This part is the fixed core of a small outrunner motor. It carries the stator and both shaft bearings, and stands on a plastic seat in the aircraft's pod.

Datum: the seat, on the rotor axis, z up.
- Seat: 1.5 mm thick, with a 9.1 mm centre hole and four 2.3 mm holes on a 16 mm circle, at 45° to the arm. Phase wires rise on the arm side, at about 11 mm radius.
- Bearings: two of 3 × 7 × 3 mm. The lower one's underside is at z = -1, the upper one's top at 12.3.
- Stator: 9.04 mm bore, 4 mm thick, underside at 6.3. Its windings hang 1.7 mm lower, from 6 mm radius outward.
- Rotor: its rim turns above z = 4, between 11.2 and 13.4 mm radius.

Load: 3.5 N upward through the lower bearing, and 0.045 N m of reaction torque. The air is dry, 0 to 40 °C. Quantity: 200,000 a year.

Two bearings must line up and the stator's heat must get out, so I want metal. At 200,000 a year, die-cast A380 gives the shape. The bearing seats, the bore between them, the tube's outside, the step and the flange's rim are then turned: they are drawn without draft, and the stator has only 0.02 mm of room a side on the tube, closer than a casting holds.

A 9 mm tube carries everything. Its bearing seats are 6.99 mm for a light press, with a 5.6 mm bore between them. That leaves a shoulder behind each outer ring, and the lift pushes the lower bearing against its shoulder. The tube runs 1 mm below the flange and centres the base in the seat's hole.

A 10.6 mm step stops the stator at 6.3 mm and stays inside the windings. The flange is 25 mm across and 3 mm thick, so it clears the rotor's rim by 1 mm. Four tapped M2 holes take 4 mm screws from below, with 2.5 mm of thread engaged. The torque loads each by 45 / (4 × 8) = 1.4 N.

A notch passes the phase wires. There is one at each quarter turn, so the base fits in any of its four positions.

The part in build123d (millimetres):

```python
"""Motor base."""

import math
from functools import cache
from build123d import *

DRAFT = 1.0
RIB_DRAFT = 0.6
SILL_R = 8.8
BASE_D, BASE_T, BASE_NOTCH_D = 25, 3, 7
TUBE_D, TUBE_TOP, SPIGOT, TUBE_BORE, SHOULDER_D = 9, 12.3, 1, 5.6, 10.6
MOUNT_R = 8  # four M2 on a 16 mm circle
BEARING_OD = 7
BEARING_W = 3
BEARING_SEAT_D = BEARING_OD - 0.01
STATOR_Z = 6.3
MOUNT_HOLES = [(MOUNT_R * math.cos(math.radians(a)), MOUNT_R * math.sin(math.radians(a))) for a in range(45, 360, 90)]
UP = (Align.CENTER, Align.CENTER, Align.MIN)


def lean(high, draft=DRAFT):
    return abs(high) * math.tan(math.radians(draft))


def post(x, y, root, tip, d, draft=RIB_DRAFT):
    """A drafted boss or core pin along z, d across at its tip."""
    wide = d / 2 + lean(tip - root, draft)
    with BuildPart() as boss:
        with Locations((x, y, min(root, tip))):
            Cone(*((wide, d / 2) if root < tip else (d / 2, wide)), abs(tip - root), align=UP)
    return boss.part


def figure(points, inset=0):
    """A polygon, drawn in by inset; a third number rounds its corner."""
    flat = [p[:2] for p in points]
    if sum(a[0] * b[1] - a[1] * b[0] for a, b in zip(flat, flat[1:] + flat[:1])) < 0:
        flat.reverse()
    with BuildSketch() as sketch:
        Polygon(*flat, align=None)
        if inset:
            offset(amount=-inset, kind=Kind.INTERSECTION, mode=Mode.REPLACE)
        for x, y, r in (p for p in points if len(p) > 2 and p[2] > inset):
            fillet(sketch.vertices().sort_by_distance((x, y, 0))[0], r - inset)
    return sketch.sketch


def turned(points):
    """A profile of (radius, z) revolved about z."""
    with BuildPart() as round_part:
        with BuildSketch(Plane.XZ):
            add(figure(points))
        revolve(axis=Axis.Z)
    return round_part.part


def base_notches():
    return [Rot(0, 0, a) * post(SILL_R + BASE_NOTCH_D / 2, 0, BASE_T + 1, -1, BASE_NOTCH_D, 3) for a in range(0, 360, 90)]


@cache
def make_motor_base():
    seat, tube = BEARING_SEAT_D / 2, TUBE_D / 2
    with BuildPart() as base:
        add(turned([(seat + 0.2, -SPIGOT), (tube - 0.2, -SPIGOT), (tube, 0.2 - SPIGOT), (tube, 0), (BASE_D / 2, 0), (BASE_D / 2, BASE_T), (SHOULDER_D / 2, BASE_T),
                    (SHOULDER_D / 2, STATOR_Z), (tube, STATOR_Z), (tube, TUBE_TOP - 0.2), (tube - 0.2, TUBE_TOP), (seat + 0.2, TUBE_TOP), (seat, TUBE_TOP - 0.2),
                    (seat, TUBE_TOP - BEARING_W), (TUBE_BORE / 2, TUBE_TOP - BEARING_W), (TUBE_BORE / 2, BEARING_W - SPIGOT), (seat, BEARING_W - SPIGOT), (seat, 0.2 - SPIGOT)]))
        add(base_notches(), mode=Mode.SUBTRACT)
        with Locations(*MOUNT_HOLES):
            Cylinder(1, BASE_T, align=UP, mode=Mode.SUBTRACT)
    return base.part


result = make_motor_base()
```
